A quadcopter's gyro must not feel its rotors, so this part holds the control boards' screws without letting them touch the metal frame.

Datum: the stack's centre, at the lower plate's underside. The lower plate fills heights 0 to 2 mm, the arm roots 2 to 7, the deck 7 to 9. Both plates have the same opening: a 27 mm square with 4.4 mm radius lobes centred on the corners of a 30.5 mm square. Between the plates, the arm roots leave matching lobes and stand 15.7 mm left and right of centre and 17.5 mm fore and aft.

Four M3 by 25 button-head screws stand on the 30.5 mm square, heads down, seated 5 mm up. Some pilots will use boards on a 20 mm square with M2 screws. The boards weigh about 45 g and see 9 g. There must be no rattle after many crashes. Yearly need: 2,000.

Isolation without rattle calls for a soft piece under preload, so this is moulded TPU, larger than the space it fills. At mid-height its body is 0.2 mm a side bigger than the plates' openings. The flange between the plates is 5.4 mm thick in a 5 mm gap. Both ends have a 0.6 mm lead-in so that they enter the plates.

The boards load it with only 0.045 × 9.81 × 9 = 4 N; the flange, wider than the openings between their lobes, keeps it from pulling through.

The M3 holes are 2.7 mm, so they grip the screws during assembly. Recesses from below seat the heads 5 mm up and leave 4 mm of TPU above them. Each recess also reaches the 2.1 mm hole of the 20 mm pattern.

A pocket from above leaves a 1.3 mm floor, which saves weight and avoids a thick lump in the mould. The mould parts in the middle of the flange, and the outside has 1 degree of draft each way.

The part in build123d (millimetres):

```python
"""Stack carrier. A preloaded soft mount: pressed into both plates and all four arm roots, which it pilots, its flange squeezed between the plates.
The origin is on the stack's centre line, at the ground under the craft's feet: the lower plate's underside, from which the brief measures, is at z = 7.5."""

from math import acos, sin, tan
from build123d import *

PLATE_T, ARM_T = 2, 5
LOWER_Z = 7.5
ARM_Z = LOWER_Z + PLATE_T
DECK_Z = ARM_Z + ARM_T
FLOOR_Z = DECK_Z + PLATE_T
DRAFT = 1
STACK_PITCH = 30.5
SMALL_STACK_PITCH = 20
CARRIER_HALF, CARRIER_LOBE, CARRIER_FLANGE, CARRIER_SEAT_Z = 13.5, 4.4, 15.6, 12.5
CARRIER_GRIP, CARRIER_LEAD, CARRIER_HOLE = 0.2, 0.6, 2.7  # oversize on each side and each face of the flange; lead-in; the holes that grip the stack screws


def outline(points, radius=0, plane=Plane.XY):
    """A polygon with round corners; a third number in a point is that corner's own radius."""
    corners = []
    if sum(p[0] * q[1] - p[1] * q[0] for p, q in zip(points, points[1:] + points[:1])) < 0:
        points = points[::-1]
    for before, here, after in zip(points[-1:] + points[:-1], points, points[1:] + points[:1]):
        p, r = Vector(*here[:2]), here[2] if len(here) > 2 else radius
        a, b = (Vector(*before[:2]) - p).normalized(), (Vector(*after[:2]) - p).normalized()
        if a.dot(b) < -0.99999:
            continue
        half = acos(a.dot(b)) / 2
        corners.append((p + a * (r / tan(half)), p + (a + b).normalized() * (r / sin(half) - r), p + b * (r / tan(half))) if r else (p,))
    edges = []
    for corner, following in zip(corners, corners[1:] + corners[:1]):
        if len(corner) == 3:
            edges.append(Edge.make_three_point_arc(*corner))
        if (following[0] - corner[-1]).length > 1e-6:
            edges.append(Edge.make_line(corner[-1], following[0]))
    return plane * Face(Wire(edges))


def flipped(points):
    return [(p[0], -p[1], *p[2:]) for p in points]


def whole(half):
    """A symmetric outline from its right half."""
    return half + flipped([p for p in half if p[1]])[::-1]


def pairs(*spots):
    return [(x, side * y) for x, y in spots for side in (-1, 1)]


def square(pitch, x=0):
    return pairs((x - pitch / 2, pitch / 2), (x + pitch / 2, pitch / 2))


def level(z):
    return Plane.XY.offset(z)


def carrier_outline(grow=0, x=0):
    """The plates' opening for the stack carrier."""
    half, lobe, hole = CARRIER_HALF + grow, CARRIER_LOBE + grow, STACK_PITCH / 2
    reach = lobe * 2 ** 0.5
    quarter = [(half, half - reach, 3), (hole + reach, hole, lobe - 0.1), (hole, hole + reach, lobe - 0.1), (half - reach, half, 3)]
    return [(x + px * c - py * s, px * s + py * c, r) for c, s in ((1, 0), (0, 1), (-1, 0), (0, -1)) for px, py, r in quarter]


middle, flange, rise = level(ARM_Z + ARM_T / 2), CARRIER_FLANGE + CARRIER_GRIP, ARM_T / 2 + PLATE_T - CARRIER_LEAD
with BuildPart() as carrier:
    for way in (1, -1):
        extrude(outline(whole([(-flange, flange), (flange, flange)]), 3, middle), way * (ARM_T / 2 + CARRIER_GRIP), taper=DRAFT)
        body = extrude(outline(carrier_outline(CARRIER_GRIP), 0, middle), way * rise, taper=DRAFT)
        extrude(body.faces().sort_by(Axis.Z)[-1 if way > 0 else 0], CARRIER_LEAD, taper=30)
    extrude(outline(whole([(-11.3, 0), (-11.3, 4.5), (-4.5, 11.3), (4.5, 11.3), (11.3, 4.5), (11.3, 0)]), 1.5, level(FLOOR_Z)), -7.7, taper=2, mode=Mode.SUBTRACT)
    near, far = SMALL_STACK_PITCH / 2 * 2 ** 0.5, STACK_PITCH / 2 * 2 ** 0.5
    for k in range(4):
        recess = outline(whole([(near - 2.4, 3), (far + 3, 3)]), 2.9, level(LOWER_Z))
        extrude(Rot(0, 0, 45 + 90 * k) * recess, CARRIER_SEAT_Z - LOWER_Z, taper=0.6, mode=Mode.SUBTRACT)
    for pitch, d in ((STACK_PITCH, CARRIER_HOLE), (SMALL_STACK_PITCH, 2.1)):
        with Locations(*square(pitch)):
            Hole(d / 2)

result = carrier.part
```
